- Inside a welding robot's elbow, loose leads cross close to a fast shaft. This fixed piece keeps them off it.
- Datum: a wall square to the shaft, left as cast but for the bore and the screws' spot faces; distances run rearward along the shaft.
- Wall: a bore of 78.93 mm round the shaft, 10 mm deep, with a 72 mm opening in its floor.
- Shaft: the largest turning diameter is 70 mm, up to a pulley flange of 80 mm whose near side is at 80.5 mm. It turns at up to 3,600 rpm.
- Screw heads stand on the wall round the bore. They leave 87 mm free between them, and a key must reach them from the rear.
- Load: only the leads' own push. Some grease and dust.
- 300 a year; fitted from the rear before the pulley.

The leads only lean on this piece, so a thin tube is enough. What matters is the narrow ring of space: 70 mm turns inside it, and screw heads begin at 87.

Drawn 6061 tube of 80 × 3 mm fits between them as bought. Its 74 mm bore clears the shaft by 2 mm all round, and its outside clears the heads by 3.5.

Only the front end needs a fit. It is turned to 79.00 mm, which gives 0.07 mm of press in the 78.93 bore. The tube therefore holds itself, with no screws in a place that is hard to reach. It bottoms on the ledge round the 72 mm opening. A short cone leads from the seat to the full diameter.

The length is 89 mm, 10 of them in the wall. The free end stops at 79 mm, 1.5 short of the turning flange, so no lead can slip through the gap. Its edges are chamfered where leads may rub.

CAD program (OpenSCAD, mm):

```openscad
// J4 guard. z = 0 is its front end, on the floor of the bore, 10 mm ahead of the wall's face; +z runs rearward.

$fn = 180;

LEAD_IN = 0.5;

WRIST_SERVO_SHAFT = [14, 5, 25, 5];  // diameter, end of the collar, end of the shaft, end thread
J4_OUTPUT_T = 20;
J4_CASE_L = 34;
J4_INPUT_END = 91;
PULLEY_FLANGE_T = 1.5;
PULLEY_FACE = 11.5;
ELBOW_FRONT = -271;
J4_FACE = ELBOW_FRONT - 6;
J4_SEAT = J4_FACE + J4_OUTPUT_T + J4_CASE_L;
J4_WALL = J4_SEAT + 14;
J4_MOTOR_FACE = -141;
GUARD_D = 80;
GUARD_BORE = 74;
GUARD_SEAT = 79;
GUARD_IN = 10;

C = LEAD_IN;
PULLEY_W = PULLEY_FLANGE_T + PULLEY_FACE;
MOTOR_HUB_L = WRIST_SERVO_SHAFT[2] - WRIST_SERVO_SHAFT[1] + 0.5 - PULLEY_W;
J4_HUB_L = J4_MOTOR_FACE + WRIST_SERVO_SHAFT[1] + MOTOR_HUB_L - J4_FACE - J4_INPUT_END;
GUARD_L = J4_FACE + J4_INPUT_END + J4_HUB_L - 1.5 - (J4_WALL - GUARD_IN);

module j4_guard() {
    rotate_extrude()
        polygon([
            [GUARD_BORE / 2, C],
            [GUARD_BORE / 2 + C, 0],
            [GUARD_SEAT / 2 - C, 0],
            [GUARD_SEAT / 2, C],
            [GUARD_SEAT / 2, GUARD_IN + 2],
            [GUARD_D / 2, GUARD_IN + 3],
            [GUARD_D / 2, GUARD_L - 1],
            [GUARD_D / 2 - 1, GUARD_L],
            [GUARD_BORE / 2 + C, GUARD_L],
            [GUARD_BORE / 2, GUARD_L - C]
        ]);
}

j4_guard();
```
